On a mower's 25 mm crankshaft, which turns at 3,200 rpm, this pulley drives a generator that takes about 1.3 kW through an XPZ belt of 687 mm datum length. The generator's pulley is 63 mm outside, 59 mm on its datum line, with its axis 242 mm away, and the belt's middle runs 9 mm below the crankshaft's shoulder. The pulley fills the 24 mm between that shoulder and a 60 mm wide adapter, which presses it upwards; an 8 x 7 mm key runs through both, and a belt guard stands 46 mm from the axis. Grass dust and damp get in, and 600 are needed a year.

Belt length and centre distance fix the size: (687 - 2 x 242) x 2 / π = 129 mm for both datum diameters, less 59 leaves 70 mm. That is 74 mm outside, 9 mm clear of the guard, and it turns the generator at about 3,800 rpm.

The pulley is small and round, with a keyed bore, so I turn it from 11SMnPb30 bar, broach the keyway and zinc plate it. Free-cutting steel is strong enough: 1.3 kW at 3,200 rpm is only 4 Nm.

The groove is 9.7 mm wide at the mouth and 11 mm deep, in a rim 18 mm wide that starts at the shoulder, so its middle lies 9 mm down. The remaining 6 mm is a 45 mm hub, which passes the clamping force and keeps the rim off the adapter. Between the groove's floor and the keyway there are still 10 mm of steel.

CAD program (FreeCAD, mm):

```python
"""Engine pulley. It stands on the adapter at z = 0; the crankshaft's shoulder is at z = 24."""

import FreeCAD as App
import Part
from FreeCAD import Vector

KEY_PLAY = 0.06
PULLEY_L = 24
PULLEY_HUB = 10
GROOVE_UP = 15
GROOVE = (9.7, 3, 11)
ENGINE_PULLEY = (74, 25, 8, 15.8)


def turned(*profile):
    """A solid of revolution about z, from corners (r, z)."""
    points = [Vector(r, 0, z) for r, z in profile]
    face = Part.Face(Part.makePolygon(points + points[:1]))
    return face.revolve(Vector(0, 0, 0), Vector(0, 0, 1), 360)


def keyed_bore(d, width, to):
    width += KEY_PLAY
    key = Part.makeBox(to, width, PULLEY_L, Vector(0, -width / 2, 0))
    return Part.makeCylinder(d / 2, PULLEY_L).fuse(key).removeSplitter()


def pulley_profile(d, bore):
    r, hub, (mouth, floor, depth) = d / 2, bore / 2 + PULLEY_HUB, GROOVE
    back = 2 * GROOVE_UP - PULLEY_L
    return [(hub - 0.5, 0), (hub, 0.5), (hub, back), (r - 0.5, back), (r, back + 0.5), (r, GROOVE_UP - mouth / 2), (r - depth, GROOVE_UP - floor / 2),
            (r - depth, GROOVE_UP + floor / 2), (r, GROOVE_UP + mouth / 2), (r, PULLEY_L - 0.5), (r - 0.5, PULLEY_L)]


def make_pulley(d, bore, *keyway):
    return turned((0, 0), *pulley_profile(d, bore), (0, PULLEY_L)).cut(keyed_bore(bore, *keyway)).removeSplitter()


result = make_pulley(*ENGINE_PULLEY)
Part.show(result)
```
